- Job: lower deck of a six-legged indoor robot; it holds six legs and carries the electrics. One needed a year.
- Datum: centre of the body, x forward, angles from x.
- Legs at ±30°, ±90° and ±150°. Each has a block 36 mm wide from radius 136.5 to 162.5 on top of the plate, with M5 threads at radius 142, 10.5 mm to each side, and a 4 mm dowel midway between them. The leg must slide out radially.
- Six posts, 10 mm across with M5 threads, at radius 112, at 0°, 60° and so on.
- M3 fixings: controller (±37, ±47); fuse box (112, ±24); power socket (-88, -21) and (-88, -41); fuse block (-4, -14) and (-4, -54); contactor (46, -43) and (98, -43); resistor (59, 26) and (85, 26).
- M16 data socket at (-88, 34); 12 mm grommet at (-22, -70).
- Load: each leg pushes or pulls up to 950 N in the plate's plane.

The plate is a flat star, laser-cut from 3 mm 6061-T6. Six arms 48 mm wide reach out to radius 162.5, the full length of the leg blocks. Between them the edge is cut back to 126 mm from the centre, which leaves 11 mm outside each post's hole.

Each dowel gets a 4.2 mm slot open to the arm's end, so a leg slides straight out once its screws are removed. Across the two screw holes and the slot, an arm keeps (48 - 15.2) x 3 = 98 mm² of metal, so 950 N gives about 10 MPa.

Thickness is set by the threads. The 14 M3 holes are tapped in the plate itself, and 3 mm gives six turns, so no loose nuts are needed under the electrics. 6061 taps more cleanly than softer 5052. The threads are drilled and tapped in a jig after cutting.

The model, in build123d:

```python
"""Bottom plate. Its underside is z = 0. The brief's x, forward, lies along FRONT here, at -68 degrees from the model's x."""

import math
from build123d import *

FIRST_LEG, LEGS = -98, 6  # bearing of leg 1; the others follow anticlockwise
FRONT = FIRST_LEG + 30  # the way it walks, where the fuse box is
CLEAR = {3: 3.4, 4: 4.5, 5: 5.5}
DOWEL_D = 4
BODY_R, BODY_NOTCH_R, BODY_ARM_W, BODY_T = 162.5, 126, 48, 3
POST_R = 112
DOWEL_SLOT_W = DOWEL_D + 0.2
BOX_FLOOR_HOLES = [(112, y) for y in (-24, 24)]
CONTROLLER_HOLES = [(x, y) for x in (-37, 37) for y in (-47, 47)]
SUPPLY_AT = (-88, -31, 0)
SUPPLY_EARS = 10
FUSE_BLOCK_AT = (-4, -34, 0)
FUSE_BLOCK_EARS = 20
CONTACTOR_AT = (72, -43, 90)
CONTACTOR_EARS = 26
RESISTOR_AT = (72, 26, 90)
RESISTOR_EARS = 13
TETHER_AT = (-88, 34)
TETHER_THREAD = (16, 10)
GROMMET_AT = (-22, -70)
GROMMET_HOLE = 12
MOUNT_L = 26
MOUNT_X = BODY_R - MOUNT_L / 2
MOUNT_BOLT_X = -7.5
MOUNT_BOLT_Z = 10.5


def polar(r, angle, origin=(0, 0)):
    return origin[0] + r * math.cos(math.radians(angle)), origin[1] + r * math.sin(math.radians(angle))


def heading(a, b):
    return math.degrees(math.atan2(b[1] - a[1], b[0] - a[0]))


def turned(point, angle, origin=(0, 0)):
    return polar(point[1], angle + 90, polar(point[0], angle, origin))


def around(*circles):
    """The outline of a band laid anticlockwise round circles (x, y, r); a negative r makes a hollow corner."""
    runs = []
    for a, b in zip(circles, circles[1:] + circles[:1]):
        out = heading(a, b) - math.degrees(math.acos((a[2] - b[2]) / math.dist(a[:2], b[:2])))
        runs.append((polar(a[2], out, a), polar(b[2], out, b), out))
    with BuildSketch(mode=Mode.PRIVATE) as outline:
        with BuildLine():
            for circle, before, after in zip(circles, runs[-1:] + runs, runs):
                sweep = (after[2] - before[2]) % 360 - 360 * (circle[2] < 0)
                ThreePointArc(before[1], polar(circle[2], before[2] + sweep / 2, circle), after[0])
                Line(after[0], after[1])
        make_face()
    return outline.sketch


def rounded(*corners):
    """The outline through corners (x, y, radius), listed anticlockwise."""
    circles = []
    for a, b, c in zip(corners[-1:] + corners, corners, corners[1:] + corners[:1]):
        turn = (heading(b, c) - heading(a, b) + 180) % 360 - 180
        r = math.copysign(b[2], turn)
        circles.append((*polar(r / math.cos(math.radians(turn / 2)), heading(a, b) + 90 + turn / 2, b), r))
    return around(*circles)


def holes(points, d):
    with Locations(*points):
        Hole(d / 2)


def slots(spans, angle, width):
    """Slots through a plate, each from one radius to another along a line from the origin."""
    with BuildSketch(mode=Mode.PRIVATE) as cuts:
        for a, b in spans:
            with Locations(polar((a + b) / 2, angle)):
                SlotCenterToCenter(b - a, width, rotation=angle)
    extrude(cuts.sketch, amount=20, both=True, mode=Mode.SUBTRACT)


LEG_BEARINGS = [FIRST_LEG + 360 / LEGS * k for k in range(LEGS)]
MOUNT_BOLTS = [turned((MOUNT_X + MOUNT_BOLT_X, s * MOUNT_BOLT_Z), a) for a in LEG_BEARINGS for s in (1, -1)]
POSTS = [polar(POST_R, a + 30) for a in LEG_BEARINGS]


def body_outline():
    root = (BODY_NOTCH_R - BODY_ARM_W / 4) / math.cos(math.radians(30))
    arm = [(root, -BODY_ARM_W / 2), (BODY_R, -BODY_ARM_W / 2), (BODY_R, BODY_ARM_W / 2), (root, BODY_ARM_W / 2)]
    return rounded(*((*turned(p, a), 4) for a in LEG_BEARINGS for p in arm))


def on_body(points, origin=(0, 0)):
    return [turned((origin[0] + x, origin[1] + y), FRONT) for x, y in points]


def ear_screws(spot, ears):
    return on_body([turned((0, s * ears), spot[2]) for s in (1, -1)], spot)


SUPPLY_SCREWS = ear_screws(SUPPLY_AT, SUPPLY_EARS)
UNIT_SCREWS = ear_screws(FUSE_BLOCK_AT, FUSE_BLOCK_EARS) + ear_screws(CONTACTOR_AT, CONTACTOR_EARS) + ear_screws(RESISTOR_AT, RESISTOR_EARS)
BOTTOM_TAPS = on_body(BOX_FLOOR_HOLES + CONTROLLER_HOLES) + SUPPLY_SCREWS + UNIT_SCREWS


def dowel_slots():
    """Open to the edge: with its two screws here and its two in the upper deck out, a leg slides from between the decks."""
    for bearing in LEG_BEARINGS:
        slots([(MOUNT_X + MOUNT_BOLT_X, BODY_R + DOWEL_D)], bearing, DOWEL_SLOT_W)


with BuildPart() as plate:
    extrude(body_outline(), BODY_T)
    holes(on_body([TETHER_AT]), TETHER_THREAD[0] + 0.2)
    holes(on_body([GROMMET_AT]), GROMMET_HOLE)
    holes(BOTTOM_TAPS, 3)  # M3
    holes(MOUNT_BOLTS + POSTS, CLEAR[5])
    dowel_slots()

result = plate.part
```
